- Frame for the alignment mechanism of a fibre splicer; 5,000 a year.
- Datum: fibre joint; x along the fibre, y rearward, z up (mm). Side fittings repeat turned 180° about z.
- Deck above, at z −11: M3 at (±47, ±22).
- Electrode seat on top: M2 at (17, 22), (−17, −22); 2 mm pegs at (17, −22), (−17, 22). Mechanisms pass through within x ±15, y ±26.
- On face x = 15, at (y, z): groove arm, M2.5 at (−19.5, −21), (−19.5, −42), stop dowel (−8.6, −43); microscope, M2 at (18.4, −18.4), (22.6, −22.6), dowels (15.4, −20.5), (25.6, −20.5).
- Motors, 10 mm boss, M2 ears 20 apart: face x = 19 at (2.5, −50), and (30, −35.7) with ears upright; face x = 44 at (0, −31).
- Carriage: 18 long, stroke ±2 about x = 30, on 3 mm rods at (±6.5, −20); 14 × 22 stem rises through the top. Screw tip reaches x = 16.
- Lamp leads: 9 mm hole at (−33, −20).

Every fitting sits on a plane square to the fibre or on the flat top, so one constant section can supply all the faces. The bed is a 72 mm length sawn from a 6061-T6 extrusion, which leaves windows, holes and the ends of the stays to cut.

- **Section:** a 4 mm top plate, 108 mm wide, with two cheeks and two stays hanging from it. The cheeks fill x = 15 to 19, so arm and microscope bolt to one side and their motors to the other. They reach z −58, below the lowest motor.
- **Stays:** 3 mm thick, with inner faces at x = 41. Cheek and stay stand 22 mm apart, so they stop the 18 mm carriage after 2 mm each way. They are milled back to 28 mm width, which still covers the 25 mm motor ears.
- **Windows:** 30 × 52 mm in the middle and 19 × 25 mm over each carriage, with 2.1 mm corners for the cutter.
- **Rod holes:** reamed to 2.98 mm through stay and cheek in one pass, so the pressed rods lie in line.

The part in FreeCAD (millimetres):

```python
"""Bed. A length of extrusion: the cheeks carry the aligners and microscopes, the stays the feed motors"""

import FreeCAD as App
import Part
from FreeCAD import Vector
from math import cos, radians, sin, sqrt

SIDES = (1, -1)
PIN_PRESS = 1.98
PIN_RUN = 2.1
PITCH = {2: 0.4, 2.5: 0.45, 3: 0.5, 5: 0.8}
DECK = 94
DECK_T = 3
FIBRE_Z = 102
BED_TOP, BED_T, BED_HALF, BED_LONG = DECK - DECK_T - FIBRE_Z, 4, 54, 36
CHEEK, CHEEK_LOW, STAY, STAY_LOW, STAY_HALF = (15, 19), -58, (41, 44), -40, 14
BED_SCREWS = [(s * 47, t * 22) for s in SIDES for t in SIDES]
SEAT_SCREWS, SEAT_PEGS = [(s * 17, s * 22) for s in SIDES], [(s * 17, -s * 22) for s in SIDES]
LOOM_HOLE = (-33, -20)
BED_GROMMET = (9, 7, BED_T, 1)
STAGE_X = 30
FEED_Z = -31
ROD_Y = 6.5
ROD_Z = -20
MOTOR_EARS = 10
MOTOR_BOSS = 10
CAM_D = 9
ALIGN_AT = (2.5, -50)
FOOT_SCREWS = [(-19.5, -21), (-19.5, -42)]
TAIL_STOP = (-8.6, -43)


def optic(y, z):
    """The bed's y and z of a point in the microscope's frame."""
    return (z - y) / sqrt(2), -(y + z) / sqrt(2)  # z: down the microscope's axis


FLANGE = (40, 42)
FOCUS_AT = optic(4, FLANGE[1] + CAM_D / 2)
GUIDE_FIXINGS = [(0, 26), (0, 32), (3.6, 25.4), (-3.6, 32.6)]  # two screws, and two dowels that aim the microscope
GUIDE_SCREWS, GUIDE_DOWELS = [[optic(*p) for p in GUIDE_FIXINGS[k:k + 2]] for k in (0, 2)]
MOTORS = [(STAY[1], 0, FEED_Z, 0), (CHEEK[1], *ALIGN_AT, 0), (CHEEK[1], *FOCUS_AT, 90)]  # feed, align, focus: place, turn of the ears

BED_UNDER = BED_TOP - BED_T
BED_WINDOWS = [(0, 2 * CHEEK[0], 52), *[(s * STAGE_X, 19, 25) for s in SIDES]]  # middle, width, length
BED_CORNER = 2.1


def block(x, w, l, low, high):
    """A box centred on (x, 0), from low to high."""
    return Part.makeBox(w, l, high - low, Vector(x - w / 2, -l / 2, low))


def flank_holes(s, x, points, d, depth):
    """Holes in the outer face of a cheek or stay; the second side is the first turned half round."""
    return [Part.makeCylinder(d / 2, depth, Vector(s * x, s * y, z), Vector(-s, 0, 0)) for y, z in points]


def top_holes(points, d, depth):
    """Holes down from the top of the plate."""
    return [Part.makeCylinder(d / 2, depth, Vector(x, y, BED_TOP), Vector(0, 0, -1)) for x, y in points]


# plate, cheeks and stays
plate = block(0, 2 * BED_HALF, 2 * BED_LONG, BED_UNDER, BED_TOP)
walls = []
for s in SIDES:
    walls.append(block(s * sum(CHEEK) / 2, CHEEK[1] - CHEEK[0], 2 * BED_LONG, CHEEK_LOW, BED_UNDER))
    walls.append(block(s * sum(STAY) / 2, STAY[1] - STAY[0], 2 * STAY_HALF, STAY_LOW, BED_UNDER))
bed = plate.multiFuse(walls)

for x, w, l in BED_WINDOWS:
    window = block(x, w, l, BED_UNDER, BED_TOP)
    corners = [e for e in window.Edges if abs(e.tangentAt(e.FirstParameter).z) > 0.9]
    bed = bed.cut(window.makeFillet(BED_CORNER, corners))

holes = []
for s in SIDES:
    # motor bosses, and the tapped holes for their ears
    for x, y, z, turn in MOTORS:
        ears = [(y + t * MOTOR_EARS * cos(radians(turn)), z + t * MOTOR_EARS * sin(radians(turn))) for t in SIDES]
        holes += flank_holes(s, x, [(y, z)], MOTOR_BOSS + 0.1, 4.5)
        holes += flank_holes(s, x, ears, 2, 5)
    # rods, through stay and cheek
    holes += flank_holes(s, STAY[1], [(t * ROD_Y, ROD_Z) for t in SIDES], 2.98, 31)
    # cheek fixings
    holes += flank_holes(s, CHEEK[1], FOOT_SCREWS, 2.7, 4.5)
    holes += flank_holes(s, CHEEK[1], GUIDE_SCREWS, 2.4, 4.5)
    holes += flank_holes(s, CHEEK[1], [*GUIDE_DOWELS, TAIL_STOP], PIN_PRESS, 5.5)
    holes += flank_holes(s, CHEEK[1], [(0, FEED_Z)], 3.1, 4.5)

# holes from the top; the seat screws are blind, with the tapping drill running on below the thread
holes += top_holes(BED_SCREWS, 3, 5)
holes += top_holes(SEAT_SCREWS, 2, 5)
holes += top_holes(SEAT_SCREWS, 2 - PITCH[2], 5 + 2 * PITCH[2])
holes += top_holes(SEAT_PEGS, PIN_RUN, 3.5)
holes += top_holes([LOOM_HOLE], BED_GROMMET[0], 4.5)

for hole in holes:
    bed = bed.cut(hole)

result = bed.removeSplitter()
Part.show(result)
```
